This part joins a robot wrist's gear to the next link. z = 0 is the link's port face, positive toward the gear.

- Port: 54 mm bore, 8 mm deep. Eight M3 hexagon screws on a 63 mm circle, first at 22.5°, stay in the port; heads 5.5 across flats, washers 6 mm. A 2.5 mm dog point enters radially at 180°, z = −4.5.
- Joint housing: 77 mm outside, starts at z = 6. A 4 mm seam must stay open for a spanner.
- Gear ring: 50 mm outside, face at z = 3.5, eight M3 threads on a 44 mm circle, first at 0°.
- Motor shaft: tip at z = −1.5, 14 mm seal land from z = 0.7 to 3.5; seal 14 × 20 × 3.
- Cable tube: 10 mm outside, 8.4 mm bore, foot at z = −5.
- Torque 28 N m, 40 N m in a brake stop.
- Grease inside, splashes outside.
- 12,000 a year.

The port's screws can't be removed through a 4 mm seam, so the flange goes over them. Its 2 mm rim has eight keyholes: 7 mm eyes pass the heads, and a 12° twist brings 3.4 mm slots under them. The dog point enters a 2.6 mm hole in the pilot, so the flange fits one way and can't twist back.

Eight M3 screws pull the gear ring onto a 3.5 mm web. Their heads sit in 6 mm counterbores inside the pilot. At about 2.2 kN each they hold 8 × 2.2 kN × 0.12 × 22 mm = 46 N m by friction, above the 40 N m stop.

Pilot (53.88 mm), gear seat (50.04 mm), seal seat and tube seat are all round and share one axis, so the part is turned from 6061, then drilled, milled and anodised. O-ring grooves in pilot and gear seat keep water out and grease in.

The part in CadQuery (millimetres):

```python
"""Small output flange."""

import math
import cadquery as cq


class SMALL:
    name = "Small"
    r = 38.5
    flange_t = 2
    m, screws, bolt_r = 3, 8, 31.5  # screw circle of the port
    pilot_r, eye_d, twist = 27, 7, 12  # pilot and keyholes
    pilot_h, hub_t, lock_z = 7, 6, 4.5  # below the port face: pilot, output flange's hub, alignment screw
    lock = (4, 12, 2.5, 2, 2)  # alignment screw, ISO 4028: thread, length, dog point, its length, key
    spline_r, spline_bolt_r, spline_screws, web = 25, 22, 8, 3.5  # circular spline on the output flange
    pitch_r = 17.8  # inside the gear
    inner_seal = (14, 20, 3)
    tube_bearing = (10, 15, 3)  # 6700
    tube_bore_r = 4.2  # cable tube
    tube_r = tube_bearing[0] / 2


PLAY = 0.02
PILOT_PLAY = 0.06
BOND = 0.03
LEAD_IN = 0.5
SHAFT_NOSE, SHAFT_GAP = 1.5, 0.5  # the motor shaft's tip below the output face, and the room under it
PILOT = 3.5  # centring length of circular spline and sensor
O_GROOVE_W = 1.5
O_GROOVE_D = 0.8
PILOT_GROOVE = (-0.7 - O_GROOVE_W, -0.7)
CLEARANCE = {3: 3.4, 4: 4.5, 5: 5.5, 6: 6.6}


def corners(profile):
    """The points of an outline; a third number on a point is the size of its chamfer."""
    points = []
    for before, point, after in zip(profile[-1:] + profile[:-1], profile, profile[1:] + profile[:1]):
        if len(point) == 2:
            points.append(point)
        else:
            for other in (before, after):
                share = point[2] / math.dist(point[:2], other[:2])
                points.append((point[0] + (other[0] - point[0]) * share, point[1] + (other[1] - point[1]) * share))
    return points


def polar(radius, angle):
    return radius * math.cos(math.radians(angle)), radius * math.sin(math.radians(angle))


def circle(radius, count, start=0):
    return [polar(radius, start + 360 * k / count) for k in range(count)]


def spline_circle(s):
    return circle(s.spline_bolt_r, s.spline_screws)


def dog_hole(s, depth):
    """The one hole in a pilot that takes the dog point: the flange fits one way, and can't twist back out of its keyholes"""
    return cq.Workplane("YZ", origin=(-s.pilot_r, 0, -s.lock_z)).circle(s.lock[2] / 2 + 0.05).extrude(depth)


def keyhole(s):
    seat = 180 / s.screws
    middle, eye = seat + s.twist / 2, seat + s.twist
    inner, outer = s.bolt_r - CLEARANCE[s.m] / 2, s.bolt_r + CLEARANCE[s.m] / 2
    slot = (
        cq.Workplane("XY")
        .moveTo(*polar(inner, seat))
        .threePointArc(polar(inner, middle), polar(inner, eye))
        .lineTo(*polar(outer, eye))
        .threePointArc(polar(outer, middle), polar(outer, seat))
        .tangentArcPoint(polar(inner, seat), relative=False)
        .close()
        .extrude(s.flange_t)
    )
    return slot.union(cq.Workplane("XY").moveTo(*polar(s.bolt_r, eye)).circle(s.eye_d / 2).extrude(s.flange_t))


def pilot_profile(s):
    """The spigot that enters a port, with the groove of its O-ring"""
    r, (low, high) = s.pilot_r - PILOT_PLAY, PILOT_GROOVE
    return [(r, -s.pilot_h, LEAD_IN), (r, low), (s.pilot_r - O_GROOVE_D, low), (s.pilot_r - O_GROOVE_D, high), (r, high), (r, 0)]


def output_flange_profile(s):
    """z = 0 lies on the neighbour's port; the circular spline sits in the recess, inside an O-ring, and the inner seal below it."""
    top, seat, groove, relief = s.web + PILOT, s.spline_r + PLAY, s.web + 0.7, s.web - 1
    skirt, seal, floor = s.spline_bolt_r + s.m + 0.3, s.inner_seal[1] / 2, relief - s.inner_seal[2]
    return [(s.tube_bore_r, -s.hub_t, 0.7), (skirt, -s.hub_t), (skirt, -s.pilot_h), *pilot_profile(s), (s.r - 1, 0, 0.3), (s.r - 1, s.flange_t, 0.3),
            (s.pilot_r, s.flange_t), (s.pilot_r, top, 0.3), (seat, top, LEAD_IN), (seat, groove + O_GROOVE_W), (s.spline_r + O_GROOVE_D, groove + O_GROOVE_W),
            (s.spline_r + O_GROOVE_D, groove), (seat, groove), (seat, s.web), (s.pitch_r + 1, s.web), (s.pitch_r + 1, relief),
            (seal, relief, 0.3), (seal, floor), (seal - 2, floor), (seal - 2, -SHAFT_NOSE - SHAFT_GAP), (s.tube_r + BOND, -SHAFT_NOSE - SHAFT_GAP, 0.3),
            (s.tube_r + BOND, 1 - s.hub_t), (s.tube_bore_r, 1 - s.hub_t)]


s = SMALL

piece = cq.Workplane("XZ").polyline(corners(output_flange_profile(s))).close().revolve(360, (0, 0), (0, 1))
for k in range(s.screws):
    piece = piece.cut(keyhole(s).rotate((0, 0, 0), (0, 0, 1), 360 * k / s.screws))

spline_holes = cq.Workplane("XY").pushPoints(spline_circle(s))
piece = piece.cut(spline_holes.circle(CLEARANCE[s.m] / 2).extrude(s.web))
heads = cq.Workplane("XY").pushPoints(spline_circle(s)).circle(s.m).extrude(-s.pilot_h)
piece = piece.cut(heads)
piece = piece.cut(dog_hole(s, s.pilot_r - s.spline_bolt_r))

result = piece
```
